- Job: the upright wall of a robot's floor stand. It joins a floor ring to the plate that the robot is bolted to.
- Datum: centre of the stand, top face of the floor ring.
- Below: floor ring, 1,010 mm bore, 1,190 mm outside. Twelve M20 floor studs stand on a 1,130 mm circle, and their nuts need room for a socket.
- Above: round steel plate, 1,070 mm across, its underside 190.5 mm above the datum. A 480 mm hole in its middle lets a welder reach inside.
- Both neighbours are steel, and the three become one unit for good.
- Load: 31 kN m of tipping, 9.75 kN m of twist, 16 kN of weight.
- Indoors, dust and weld spatter.
- 400 a year.

A closed ring carries tipping from every side equally, and it takes one strip and one seam. I roll it from S235, which welds readily to the plate and ring.

The diameter comes from the neighbours. At 1,056 mm outside, the plate overhangs by 7 mm for a weld underneath. The studs' centres stand 37 mm off the wall, which leaves room for a socket beside the lower weld. Inside, the drum measures 1,040 mm, so the floor ring shows a 15 mm ledge for the inner seam.

The wall is 8 mm. Tipping gives 31 · 10⁶ / (π · 524² · 8) = 4.5 MPa and twist under 1 MPa, so stress is no concern. The height is the full 190.5 mm between the faces, with both edges square. There are no openings, since the hole in the plate already gives access.

CAD program (OpenSCAD, mm):

```openscad
// Stand drum.

$fn = 360;

STAND_H = 250;
PLATE_T = 40;
DRUM_D = 1056;
DRUM_T = 8;
SKIM = 0.5;
ANCHOR_RING = [1010, 1190, 20];
DRUM_H = STAND_H + SKIM - PLATE_T - ANCHOR_RING[2];
eps = 0.01;


// A plain ring.
module sleeve(bore, outside, z0, z1) {
    translate([0, 0, z0])
        difference() {
            cylinder(d = outside, h = z1 - z0);
            translate([0, 0, -eps])
                cylinder(d = bore, h = z1 - z0 + 2 * eps);
        }
}


sleeve(DRUM_D - 2 * DRUM_T, DRUM_D, 0, DRUM_H);
```
